One of two parallel side plates of a small spur gearbox that charges a spring. Positions are given across and up from the output axis. The output sleeve runs there in a bush of 24 mm outside diameter; two pinion shafts run in 14 mm bushes at (-50, 4) and (-37.1, -29.6). All bushes have a 3 mm long barrel and a flange toward the gears. Four 8 mm pillars with M4 threads at (-74, -53), (49, -42), (42, 26) and (-13, 47) join the plates, and their screws may not stand proud outside. A limit switch sits on the gear side on two M3 screws at (-3.1, 34.4) and (19.1, 44.7). The output wheel has a pitch radius of 40 mm, and stalls at 40 N m. Indoors; 4,000 a year.

Gear centres matter here, strength hardly. At stall the output mesh, with its pressure angle of 20 degrees, pushes with 40 / (0.04 x cos 20) = 1,064 N. Even if this plate took all of it through one 14 mm bush, its 3 mm seat would see 1,064 / 42 = 25 MPa.

So the plate is 3 mm mild steel, as thick as the bushes' barrels are long, and it stays flat. It is laser cut, with an outline that simply encloses bushes, pillars and switch, and is zinc plated.

A laser's hole is too rough for a pressed bush. The three seats are therefore reamed, 0.03 mm under the bushes' size, in one jig together with the pillar holes. Both plates then line up through their pillars, and the shafts run parallel.

The four pillar holes are countersunk from outside for M4 heads, which then lie flush. Two tapped M3 holes take the switch's screws.

The model, in OpenSCAD:

```openscad
// Inner gear plate. It stands across x, with its outside at x = 86; y runs across and z up.
// The output axis is CAMSHAFT, at y = 88, z = 152.

$fn = 96;

eps = 0.01;
SIDES = [-1, 1];
TIGHT = 0.03;  // interference of pressed pins, studs and bushes
CAMSHAFT = [88, 152];
GEARBOX_X = 86;
GEARBOX_T = 3;
PINION_TEETH = 12;
STAGES = [[0.8, 60], [1, 60], [1, 60], [1.25, 64]];  // module, and the wheel's teeth
SECOND_AXLE = [38, 156];
GEAR_PILLARS = [[14, 99], [137, 110], [130, 178], [75, 199]];
LIMIT_AT = [96, 191.5];
LIMIT_HOLES = [for (s = SIDES) LIMIT_AT + s * [11.1, 5.15]];

function polar(centre, radius, angle) = centre + radius * [cos(angle), sin(angle)];

function heading(a, b) = atan2(b[1] - a[1], b[0] - a[0]);

// Where two links from a and b meet.
function knuckle(a, reach_a, b, reach_b, side = 1) =
    let (span = norm(b - a))
    polar(a, reach_a, heading(a, b)
        + side * acos((pow(reach_a, 2) + pow(span, 2) - pow(reach_b, 2)) / (2 * reach_a * span)));

SPANS = [for (stage = STAGES) stage[0] * (stage[1] + PINION_TEETH) / 2];
THIRD_AXLE = knuckle(SECOND_AXLE, SPANS[2], CAMSHAFT, SPANS[3], -1);

// The arc that rounds a corner of a convex, counterclockwise outline.
function corner_arc(before, corner, after, steps = 24) =
    let (
        point = [corner[0], corner[1]],
        radius = corner[2],
        way = heading(before, point),
        turn = (heading(point, after) - way + 540) % 360 - 180,
        centre = polar(point, radius / cos(turn / 2), way + turn / 2 + 90)
    )
    [for (i = [0:steps]) polar(centre, radius, way - 90 + turn * i / steps)];

// A convex polygon; the third number rounds that corner.
module outline(corners) {
    n = len(corners);
    polygon([
        for (i = [0:n - 1])
            each corner_arc(corners[(i + n - 1) % n], corners[i], corners[(i + 1) % n])
    ]);
}

module discs(diameter, centres) {
    for (p = centres) translate(p) circle(d = diameter);
}

// Seats for ISO 10642 heads, sunk upward from z = 0.
module countersinks(size, places, through) {
    hole = 0.55 * size;
    head = 1.12 * size;
    for (p = places) translate(p) {
        translate([0, 0, -eps]) cylinder(r = hole, h = through + 2 * eps);
        translate([0, 0, -eps]) cylinder(r1 = head + eps, r2 = hole, h = head - hole + eps);
    }
}

// The plate carries three bushes, and is screwed to the pillars from outside.
module gear_plate() {
    difference() {
        linear_extrude(GEARBOX_T) difference() {
            outline([
                [7, 92, 5], [100, 92, 10], [146, 103, 5], [146, 178, 6],
                [112, 206, 6], [68, 206, 5], [23, 166, 10], [7, 110, 10]
            ]);
            discs(24 - TIGHT, [CAMSHAFT]);
            discs(14 - TIGHT, [SECOND_AXLE, THIRD_AXLE]);
            discs(3, LIMIT_HOLES);
        }
        countersinks(4, GEAR_PILLARS, GEARBOX_T);
    }
}

translate([GEARBOX_X, 0, 0]) rotate([90, 0, 90]) gear_plate();
```
